A 30 mm hinge pin crosses a robot's boom, and each of its ends needs closing on the outside. The same part should serve both ends.

- Each pin end has an M10 thread in its centre, for a button-head screw with a 17.5 mm head.
- Near end: the pin stands 0.25 mm out of a 54 mm round boss. The part must hold the pin without squeezing the boom's walls together.
- Far end: a 4.76 mm steel plate with a round head of 52 mm sits on two flats of the pin, which end 0.26 mm below the plate's face. Its slot is 36 × 15.1 mm. The part must clamp this plate and cover the slot.
- Force along the pin: up to 500 N.
- Exposed to rain, knocks and repeated removal.

The far end sets the size. There the screw's head alone would overlap the 15.1 mm slot by only 1.2 mm on each side, and leave its ends open to dirt. A disc of 54 mm covers the whole 36 mm slot and the plate's round head, and at the near end it matches the boss.

It is 5 mm thick with an 11 mm hole for the M10 screw. A flat face is all that either end needs. At the near end the disc seats on the pin and stops 0.25 mm short of the boss, so tightening the screw cannot pull the walls in. At the far end it meets the plate before the pin and clamps it.

I turn it from 304 bar. Paint would crack under the screw's head each time the cap came off, and stainless steel needs none. Both rims have a 1 mm chamfer, so nothing catches on the edge.

CAD program (CadQuery, mm):

```python
"""Knuckle cap."""

import cadquery as cq

CLEAR = {3: 3.4, 4: 4.5, 5: 5.5, 6: 6.6, 8: 9, 10: 11, 12: 13.5}
CAP_T = 5
KNUCKLE = {"boss": 54}


def sleeve(bore, outside, length, edge=0.5):
    return (
        cq.Workplane("XY")
        .circle(outside / 2)
        .circle(bore / 2)
        .extrude(length)
        .edges("%CIRCLE")
        .chamfer(edge)
    )


pivot = KNUCKLE

result = sleeve(CLEAR[10], pivot["boss"], CAP_T, 1)
```
